The forearm of a robot turns on this piece. Datum: the face where it meets the driving hub; z runs toward the wrist, in mm.

- Hub, z 0: 12 M4 screws on Ø57, put in from the wrist side.
- The hub's Ø80 bore surrounds the piece up to z 35.5. There a crossed roller bearing, 80 × 120 × 16, begins; its inner ring must be clamped against the hub.
- Seal on Ø90, z 53.5 to 61.5. Its fixed carrier ends at 61.5.
- Next tube, z 76.5: Ø76 spigot 4 long, eight M8 on Ø122, first at 22.5°, 6 mm dowel at 180°.
- A Ø28 cable sleeve passes through the hub end, held by four M3 on Ø40 at z 7.
- A 4 mm gauge key sets zero, lying at radius 67.

Bending is 210 Nm at rest and 1,030 Nm at worst; twist is 98 Nm. 300 needed each year.

Bearing, seal and both joints share one axis, so the spindle is turned from C45 bar, and the bearing and seal surfaces are ground.

The body is Ø80 and slides into both hub and bearing. At z 51.5 it steps up to Ø90. That shoulder presses the bearing's inner ring against the hub when the 12 M4 screws are tightened, so that the bending goes into the bearing and not on into the drive. From end to shoulder the spindle measures 51.45, which is 0.05 less than the hub's 35.5 plus the bearing's 16: at an even 51.5 the end might land first and leave the ring loose. Hub depth and bearing width can vary by as much, so the end is ground last, to 0.05 less than the two measured together. The Ø90 part is the seal's track, with a cone to open the lip.

Inside, a Ø68 bore leaves a 6 mm wall. At 1,030 Nm it sees 1,030,000 / 24,000 = 43 MPa. A 7 mm floor holds the hub and sleeve screws.

The flange is Ø140 and 13 mm thick, 2 mm clear of the seal's carrier. Its face has a Ø76 recess, the M8 threads and the dowel hole. A notch in its edge takes the gauge key.

The model, in CadQuery:

```python
"""Roll spindle. The hub's face, z 0 in the brief, lies at z = 171.5 here; z runs toward the wrist in both."""

import cadquery as cq

CLEARANCE = {4: 4.5}  # ISO 273
PLAY = 0.04  # taken off a diameter by fit(); here, off the seal's track
TUBE_PIN = (6, 16)
GAUGE_W = 4

ROLL_UNIT_OUT, ROLL_UNIT_OUT_PCD, ROLL_UNIT_OUT_COUNT, ROLL_UNIT_OUT_SCREW = 21, 57, 12, 4  # hollow strain wave, size 25, with an input shaft on two bearings, without an output bearing of its own
ROLL_SEAT, ROLL_NOSE_END = 145.5, 233
ROLL_FACE = ROLL_SEAT + ROLL_UNIT_OUT
JOINT_D = 140
JOINT_T = 13
JOINT_SPIGOT = 76
JOINT_PCD = 122
SPINDLE_END = 248
SPINDLE_D = 80
ROLL_SLEEVE_D = 28


def fit(d):
    """The radius of a spigot or journal that slides into a seat of this size."""
    return (d - PLAY) / 2


def lip_lead(r, end, way, size):
    """The cone of 20 degrees that opens a seal's lip, at the end of a track that runs along way."""
    return [(r - size, end), (r, end + way * 2.75 * size)]


ROLL_SLEEVE_Z = ROLL_FACE + 12
ROLL_SEAL = (90, 110, 8)
ROLL_BEARING_END = ROLL_NOSE_END - ROLL_SEAL[2] - 2
HUB_FLOOR = ROLL_FACE + 5
PINCH = 0.05  # the end stays so far off the hub until the shoulder clamps the bearing's inner ring; ground to suit the measured hub and bearing
SPINDLE_START = HUB_FLOOR + PINCH
ROLL_GAUGE_R = 67
SPINDLE_R, SPINDLE_TRACK = SPINDLE_D / 2 - 0.01, fit(ROLL_SEAL[0])  # g6 in the bearing
ROLL_SPINDLE = [
    (ROLL_SLEEVE_D / 2, SPINDLE_START + 0.5),
    (ROLL_SLEEVE_D / 2 + 0.5, SPINDLE_START),
    (SPINDLE_R - 1, SPINDLE_START),
    (SPINDLE_R, SPINDLE_START + 1),
    (SPINDLE_R, ROLL_BEARING_END),
    *lip_lead(SPINDLE_TRACK, ROLL_BEARING_END, 1, 1.4),
    (SPINDLE_TRACK, SPINDLE_END - JOINT_T),
    (JOINT_D / 2 - 1, SPINDLE_END - JOINT_T),
    (JOINT_D / 2, SPINDLE_END - JOINT_T + 1),
    (JOINT_D / 2, SPINDLE_END - 0.5),
    (JOINT_D / 2 - 0.5, SPINDLE_END),
    (JOINT_SPIGOT / 2 + 0.8, SPINDLE_END),
    (JOINT_SPIGOT / 2, SPINDLE_END - 0.8),
    (JOINT_SPIGOT / 2, SPINDLE_END - 5),
    (34, SPINDLE_END - 5),
    (34, ROLL_SLEEVE_Z),
    (ROLL_SLEEVE_D / 2 + 1, ROLL_SLEEVE_Z),
    (ROLL_SLEEVE_D / 2, ROLL_SLEEVE_Z - 1),
]

spindle = cq.Workplane("XZ").polyline(ROLL_SPINDLE).close().revolve(360, (0, 0), (0, 1))

# Joint face: M8 threads through the flange, and the reamed pin hole
spindle = (
    spindle
    .copyWorkplane(cq.Workplane("XY", origin=(0, 0, SPINDLE_END)))
    .polarArray(JOINT_PCD / 2, 22.5, 360, 8)
    .hole(8)
    .copyWorkplane(cq.Workplane("XY", origin=(0, 0, SPINDLE_END)))
    .pushPoints([(-JOINT_PCD / 2, 0)])
    .hole(TUBE_PIN[0], TUBE_PIN[1] / 2 + 0.5)
)

# Gauge notch in the flange's edge, toward +x; the gauge key lies on its floor
gauge_notch = (
    cq.Workplane("XY", origin=(ROLL_GAUGE_R + 5, 0, SPINDLE_END - JOINT_T - 0.5))
    .box(10, GAUGE_W, JOINT_T + 0.5, centered=(True, True, False))
    .edges("|Z")
    .fillet(1.5)
)
spindle = spindle.cut(gauge_notch)

# Web: clearance holes for the reducer's output screws, and M3 threads for the sleeve
result = (
    spindle
    .copyWorkplane(cq.Workplane("XY", origin=(0, 0, ROLL_SLEEVE_Z)))
    .polarArray(ROLL_UNIT_OUT_PCD / 2, 180 / ROLL_UNIT_OUT_COUNT, 360, ROLL_UNIT_OUT_COUNT)
    .hole(CLEARANCE[ROLL_UNIT_OUT_SCREW])
    .copyWorkplane(cq.Workplane("XY", origin=(0, 0, ROLL_SLEEVE_Z)))
    .polarArray(20, 45, 360, 4)
    .hole(3)
)
```
